- Upper surface of the centre wing panel on a 4.2 kg drone; 100 a year.
- Datum: leading edge, flat underside, centreline. Sizes in mm, aft and up.
- Outer surface starts at the solid leading edge, 1.6 aft and 11 up, rising at 40°. Then R42 through 25°, R180 through 15.5°, R590 through 11°, with 0.6 straights between, and 66 straight to the trailing edge at 245.
- It covers 354 each side of the centreline.
- Ribs support it every 39, from 74 to 308 each side, and a joint rib from 348 to its end; a core supports it out to 34.
- M5 bolts pass at 27 on the centreline and at 202, 28 each side. A 6.35 antenna socket passes at 202 on the centreline, and a 15.6 round cup at 88.
- Air load 470 Pa in a 5 g pull-up; also fingers, sun and showers.
- Every gram counts.

The surface curves one way only, so a flat sheet can make it: birch aircraft ply, laser-cut with its holes and then formed hot, so that it lies on the ribs without springing off the glue.

It is 0.5 mm thick. Air load hardly matters: 470 Pa over 37.5 mm between ribs bends it to about 2 MPa. Weight does. The sheet is 248 × 708 mm when flat, about 61 g, and 1 mm ply would double that.

The front edge butts against the leading-edge strip, so the tight nose radius never has to be formed in ply; the sharpest bend left is R42. Four 6.6 mm holes clear the bolts and the antenna socket. A 16 mm hole leaves 0.2 mm round the cup for sealing.

The model, in CadQuery:

```python
"""Centre skin."""

import math
import cadquery as cq

SKIN = 0.5
FLAT_FROM, LAND, RUN_OUT = 37.1, 0.6, 65.9
NOSE_ARC = 1
FOIL_ARCS = [(180, 10.5), (4.5, 129.5), (42, 25), (180, 15.5), (590, 11)]
CENTRE_HALF = 354
FRONT_BOLT = 27
REAR_BOLT = 202
BOLT_Y = 28
WING_BOLTS = [(FRONT_BOLT, 0), (REAR_BOLT, -BOLT_Y), (REAR_BOLT, BOLT_Y)]
ANCHOR_AT = (87, 18.5)


def way(angle):
    return cq.Vector(math.cos(math.radians(angle)), math.sin(math.radians(angle)))


def foil_arcs(inset=0):
    """The start, middle and end of each arc of the wing's outline, from the lower side round to the upper one, and its last point."""
    at, heading = cq.Vector(FLAT_FROM, inset), 180
    arcs = []
    for k, (radius, angle) in enumerate(FOIL_ARCS):
        r = radius - inset
        middle = at + way(heading - angle / 4) * (2 * r * math.sin(math.radians(angle / 4)))
        end = at + way(heading - angle / 2) * (2 * r * math.sin(math.radians(angle / 2)))
        arcs.append((at, middle, end))
        heading -= angle
        at = end + way(heading) * (LAND if k < len(FOIL_ARCS) - 1 else RUN_OUT)
    return arcs, at


def top_skin(half):
    """The top skin, from the leading edge's strip to the trailing edge."""
    (outer, outer_tail), (inner, inner_tail) = foil_arcs(), foil_arcs(SKIN)
    outer_nose, inner_nose = outer[NOSE_ARC][2], inner[NOSE_ARC][2]
    section = cq.Workplane("XZ").moveTo(outer_nose.x, outer_nose.y)
    for start, middle, end in outer[NOSE_ARC + 1:]:
        section = section.lineTo(start.x, start.y).threePointArc(middle.toTuple()[:2], end.toTuple()[:2])
    section = section.lineTo(outer_tail.x, outer_tail.y).lineTo(inner_tail.x, inner_tail.y)
    for start, middle, end in reversed(inner[NOSE_ARC + 1:]):
        section = section.lineTo(end.x, end.y).threePointArc(middle.toTuple()[:2], start.toTuple()[:2])
    return section.lineTo(inner_nose.x, inner_nose.y).close().extrude(half, both=True)


CENTRE_TOP_HOLES = [*WING_BOLTS, (REAR_BOLT, 0)]
CENTRE_TOP_HOLE_D = 6.6
RISER_HOLE = (ANCHOR_AT[0] + 1, 0, 16)  # the cup's rim stands through it

bolt_holes = cq.Workplane("XY").pushPoints(CENTRE_TOP_HOLES).circle(CENTRE_TOP_HOLE_D / 2).extrude(40)
riser_hole = cq.Workplane("XY").center(*RISER_HOLE[:2]).circle(RISER_HOLE[2] / 2).extrude(40)

result = top_skin(CENTRE_HALF).cut(bolt_holes).cut(riser_hole)
```
